The front flap of a greenhouse machine has a welded frame and needs a skin against sun, drips and reaching hands. Two pieces cover it, one for each half; 20 a year.

Datum: the flap's middle (x = 0) and the hinge pin (a = 0).
- Half the frame reaches to x = 2,180. Its members are 30 mm wide, with long ones centred at a = 23 and 995 and cross ribs at x = 85, 1,085 and 2,165. They can be drilled to suit.
- A rubber fringe and its clamp, 3.5 mm thick together, sit on the front edge at a = 1,010 and should be roofed over.
- When the flap is shut, a sensor 110 mm wide stands through it. It needs an opening 126 x 124 mm, centred at x = 0, a = 552.
- One person lifts the flap, so a half may weigh 6.5 kg at most.
- It must come off with hand tools.

The frame carries the load, so the skin can be as thin as handling allows. Half the flap in 0.91 mm aluminium weighs 5.4 kg; steel of that gauge would be near 16 kg. I use 5052 sheet, laser-cut flat and painted.

The sheet is 2,179 x 1,015.5 mm. It stops 0.5 mm short of the middle, which leaves a 1 mm joint between the halves, and runs to a = 1,013.5 so that it covers the fringe and its clamp.

The sensor's opening straddles the joint, so each half has a notch 62.5 mm wide and 124 mm high with 8 mm corners. With no bends and nothing handed, the same sheet turned over fits the other half.

Eleven 6.5 mm holes take 4.8 mm tapping screws: four along each long member and one on each rib. The loose holes forgive weld distortion. Between ribs a metre apart the sheet may drum.

CAD program (build123d, mm):

```python
"""Flap panel."""

from build123d import *

SKIN = 0.91
PANEL_HOLE = 6.5
SLIM = 30
FRINGE_T = 1.5
JOINT = 1  # between two panels
STRIP_T = 2
FLAP_HALF = 2180
FLAP_L = 1010
FLAP_REAR_A = 23
FLAP_FRONT_A = FLAP_L - SLIM / 2
FLAP_MID_A = (FLAP_REAR_A + FLAP_FRONT_A) / 2
FLAP_RIBS_X = (85, 1085, FLAP_HALF - SLIM / 2)
FLAP_SKIN_X = (40, 750, 1450, 2130)
FLAP_WINDOW = (126, 124, 552)  # width, height and a of the window through which the scanner stands when the flap is shut


def holes(d, points):
    with Locations(*points):
        Circle(d / 2, mode=Mode.SUBTRACT)


def window(w, h, r, points):
    with Locations(*points):
        RectangleRounded(w, h, r, mode=Mode.SUBTRACT)


def panel(x, y):
    with Locations((sum(x) / 2, sum(y) / 2)):
        RectangleRounded(x[1] - x[0] - JOINT, y[1] - y[0], 2)


FLAP_SCREWS = [(x, a) for x in FLAP_SKIN_X for a in (FLAP_REAR_A, FLAP_FRONT_A)] + [(x, FLAP_MID_A) for x in FLAP_RIBS_X]

with BuildPart() as sheet:
    with BuildSketch():
        panel((0, FLAP_HALF), (-2, FLAP_L + FRINGE_T + STRIP_T))
        holes(PANEL_HOLE, FLAP_SCREWS)
        window(*FLAP_WINDOW[:2], 8, [(0, FLAP_WINDOW[2])])
    extrude(amount=SKIN / 2, both=True)

result = sheet.part
```
